This part closes the top of a single-acting lift cylinder, guides its rod and holds the seals. Heights are from the top face of the cylinder's collar.

- The collar is 64 mm across. Its M52 × 1.5 thread runs 24 mm down; a smooth 45 mm bore starts 30.5 mm down.
- The rod is 35 mm, hard-chromed.
- The piston must be stopped 42 mm below the face.
- Seals: rod seal 35 × 45 × 7, wiper 35 × 43 for a groove 4 wide, O-ring 40.5 × 2.5.
- Air caught under the rod seal must be let out through an M6 × 8 screw with an 11 mm sealing washer.
- Pressure is 20 MPa. With the piston against its stop, the thread holds 32 kN.
- At its lowest, the rod's load comes down to 73 mm above the face.
- Seals are changed on site. The air is dusty.
- 600 a year.

Ductile iron runs directly on the chromed rod, so the gland needs no separate guide bush. It is turned, with the rod bore and both inner grooves cut in one chucking so that the seals sit true to the rod.

Below the collar's face, 20 mm of thread carry the 32 kN; if half the thread's height is solid, it shears at about 20 MPa. A 44.9 mm pilot follows with the O-ring groove, and its end is the piston's stop at 42 mm.

The head is 40 mm high and leaves 33 mm under the load. The rod seal has a closed groove, and the wiper sits in an open one at the top. The bleed port enters 10 mm below the rod seal, close to where the air collects; a small flat seats its washer. Two 5 mm holes take a pin spanner, so the gland unscrews on site. The 33 mm are too few to take it off, though: it must rise 42 mm to leave the collar, and it is 82 mm long. Before the seals are changed, the pressure is let off, the rod is unfastened from its load, and the load is raised and propped at least 90 mm above the rod's end.

CAD program (build123d, mm):

```python
"""Gland. z = 0 lies 28 mm (COLLAR_H) below the collar's top face; +z is up."""

import math
from build123d import *

RAM_D = 35
BARREL_BORE = 45
GLAND_NOSE = 14
COLLAR_H = 28
GLAND_HEAD = 40
COLLAR_D = 64
SEAL_Z, WIPER_Z, O_RING_Z = 46, 62.5, -7
BLEED_Z, BLEED_FLAT, BLEED_THREAD = 36, 31, 8.5
PLANES = {"x": Plane.YZ, "y": Plane.XZ, "z": Plane.XY}
WAYS = {"x": Vector(1, 0, 0), "y": Vector(0, 1, 0), "z": Vector(0, 0, 1)}
CUT, FAR = Mode.SUBTRACT, 2500


def circle_of(d, count, start=0, at=(0, 0)):
    turns = [math.radians(start + 360 * k / count) for k in range(count)]
    return [(at[0] + d / 2 * math.cos(a), at[1] + d / 2 * math.sin(a)) for a in turns]


def outline(points, axis="z", at=0):
    """A closed sketch square to an axis, through corners (u, v) or (u, v, radius)."""
    spots, turns = [Vector(*p[:2]) for p in points], []
    for k, (spot, point) in enumerate(zip(spots, points)):
        r = point[2] if len(point) > 2 else 0
        back, on = (spots[k - 1] - spot).normalized(), (spots[(k + 1) % len(spots)] - spot).normalized()
        half = math.radians(back.get_angle(on)) / 2
        reach = r / math.tan(half)
        turns.append((spot + back * reach, spot + (back + on).normalized() * (r / math.sin(half) - r), spot + on * reach) if r else (spot,))
    with BuildSketch(Plane(WAYS[axis] * at, PLANES[axis].x_dir, PLANES[axis].z_dir), mode=Mode.PRIVATE) as sketch:
        with BuildLine():
            for k, turn in enumerate(turns):
                if (turn[0] - turns[k - 1][-1]).length > 1e-6:
                    Line(turns[k - 1][-1], turn[0])
                if len(turn) == 3:
                    ThreePointArc(*turn)
        make_face()
    return sketch.sketch


def block(x0, x1, y0, y1, z0, z1, mode=Mode.ADD):
    with Locations((x0, y0, z0)):
        Box(x1 - x0, y1 - y0, z1 - z0, align=Align.MIN, mode=mode)


def bosses(axis, spots, d, start, end, mode=Mode.ADD):
    with Locations(Plane(WAYS[axis] * (start + end) / 2, PLANES[axis].x_dir, PLANES[axis].z_dir)):
        with Locations(*[tuple(spot) for spot in spots]):
            Cylinder(d / 2, abs(end - start), mode=mode)


def holes(axis, spots, d, start=-FAR, end=FAR):
    bosses(axis, spots, d, start, end, CUT)


def turned(profile, mode=Mode.ADD):
    """Revolves corners (diameter, z) about the z axis."""
    revolve(outline([(p[0] / 2, *p[1:]) for p in profile], "y"), Axis.Z, mode=mode)


GLAND_THREAD = 52  # M52 x 1.5
GLAND_TOP = COLLAR_H + GLAND_HEAD
GLAND_PILOT, GLAND_BORE = BARREL_BORE - 0.1, RAM_D + 0.1
GLAND_OUTSIDE = [(GLAND_PILOT - 2, -GLAND_NOSE), (GLAND_PILOT, 1 - GLAND_NOSE), (GLAND_PILOT, O_RING_Z - 1.7), (41, O_RING_Z - 1.7), (41, O_RING_Z + 1.7), (GLAND_PILOT, O_RING_Z + 1.7), (GLAND_PILOT, 3),
                 (GLAND_THREAD - 2, 3), (GLAND_THREAD, 4), (GLAND_THREAD, COLLAR_H - 4), (49.5, COLLAR_H - 4), (49.5, COLLAR_H), (COLLAR_D, COLLAR_H), (COLLAR_D, GLAND_TOP - 1), (COLLAR_D - 2, GLAND_TOP)]
GLAND_INSIDE = [(41.6, GLAND_TOP), (41, GLAND_TOP - 0.3), (41, WIPER_Z + 4), (43, WIPER_Z + 4), (43, WIPER_Z), (GLAND_BORE, WIPER_Z),  # open groove for a 35 x 43 wiper
                (GLAND_BORE, SEAL_Z + 7.3), (45, SEAL_Z + 7.3), (45, SEAL_Z), (GLAND_BORE, SEAL_Z), (GLAND_BORE, 1 - GLAND_NOSE), (GLAND_BORE + 1, -GLAND_NOSE)]
SPANNER_HOLES = circle_of(54, 2)

with BuildPart() as gland:
    turned(GLAND_OUTSIDE + GLAND_INSIDE)
    holes("z", SPANNER_HOLES, 5, GLAND_TOP - 6, GLAND_TOP)
    with Locations(*[(*spot, GLAND_TOP - 6) for spot in SPANNER_HOLES]):
        Cone(0, 2.5, 1.5, align=(Align.CENTER, Align.CENTER, Align.MAX), mode=CUT)
    block(BLEED_FLAT, COLLAR_D, -20, 20, COLLAR_H, BLEED_Z + 7, CUT)
    for d, depth in ((6, BLEED_THREAD), (5, BLEED_THREAD + 2), (2, BLEED_FLAT)):  # lets the air out from under the rod seal
        holes("x", [(0, BLEED_Z)], d, BLEED_FLAT - depth, COLLAR_D)

result = gland.part
```
